This plate joins the grapple's rotator to the two hooks that hang it from the excavator. Datum: the rotator's axis and its flat top face, 154 across.

- In that face: six M12 threads on a 124 circle, the first at 30° from x. Two 8 mm dowels stand 6 proud on the same circle, at 60° and 120°.
- In the middle, a 58 mm shaft nut stands 5.3 above the face and turns. The bearing just under it needs grease.
- On top: two steel hook cheeks, 20 thick, inner faces at x = ±90, their feet running from y = −161 to 146. A 6 mm rib, 52 high, joins them at y = 0.

A push at the jaws brings 3.8 kN m of bending here, in any direction, and rotation brings 790 N m. We need 300 a year.

The plate must pass bending from a 124 bolt circle to cheeks 200 apart between centres, and leave room for a turning nut. I cut it from 20 mm S355 by laser, since it gets welded to the cheeks.

Across the cheeks, the moment puts 3.8 / 0.2 = 19 kN on each cheek. From the outer screws to the cheek's middle is 46 mm, so with the full 248 width working the stress is about 53 MPa, before the rib helps. The other side is 240, which leaves 10 outside each cheek for a weld.

A push along the cheeks is worse, and sets the thickness. The three screws on one side of the rib then pull with 41 kN, 20 kN to each cheek. Half of that comes from the middle screw, 100 mm from either cheek, so the bending peaks there, at 20.4 × 0.1 − 10.2 × 0.054 = 1.5 kN m. Of the half width, that screw's hole and the room for the nut leave 64.5 mm at full thickness, and over the room another 46 mm is 6.5 thinner. In 10 mm plate that would mean about 1200 MPa, where S355 yields at 355. The rib lies on the axis of tilt and doesn't help. At 20 mm it is about 290 MPa, where S355 of that thickness yields at 345. I ask the assembly's designer for M12 × 40 screws to suit: under a 2.5 washer they reach 17.5 into the rotator.

A milled room of 92 × 6.5 in the underside clears the nut by 1.2 and holds grease. It ends 9 short of the screw holes. Those are 13.5, so the screws only clamp. The two dowel holes, 7 deep, place the plate; they are reamed after welding, which would pull them out of line.

The model, in FreeCAD:

```python
"""Coupler base."""

from math import cos, radians, sin

import FreeCAD as App
import Part
from FreeCAD import Vector


def polar(r, angle, about=(0, 0)):
    return about[0] + r * cos(radians(angle)), about[1] + r * sin(radians(angle))


def pattern(pcd, count, start=0):
    return [polar(pcd / 2, start + 360 * k / count) for k in range(count)]


COUPLER_W, COUPLER_L, COUPLER_T = 240, 248, 20  # a push along the cheeks sets the thickness
COUPLER_SCREWS, COUPLER_PCD, COUPLER_HOLE = 6, 124, 13.5
COUPLER_BOLTS, COUPLER_DOWELS = pattern(COUPLER_PCD, COUPLER_SCREWS, 30), pattern(COUPLER_PCD, COUPLER_SCREWS, 60)[:2]
NUT_ROOM_D, NUT_ROOM = 92, 6.5  # in the underside, for the shaft's nut and the bearing's grease
COUPLER_DOWEL_D = 8
BASE_DOWEL_DEPTH = 7


part = Part.makeBox(COUPLER_W, COUPLER_L, COUPLER_T, Vector(-COUPLER_W / 2, -COUPLER_L / 2, 0))
corners = [e for e in part.Edges if abs(e.BoundBox.ZLength - COUPLER_T) < 0.01]
part = part.makeFillet(3, corners)

holes = [Part.makeCylinder(COUPLER_HOLE / 2, COUPLER_T + 2, Vector(x, y, -1)) for x, y in COUPLER_BOLTS]
holes += [Part.makeCylinder(COUPLER_DOWEL_D / 2, BASE_DOWEL_DEPTH, Vector(x, y, 0)) for x, y in COUPLER_DOWELS]
holes.append(Part.makeCylinder(NUT_ROOM_D / 2, NUT_ROOM))
part = part.cut(holes)

result = part
Part.show(result)
```
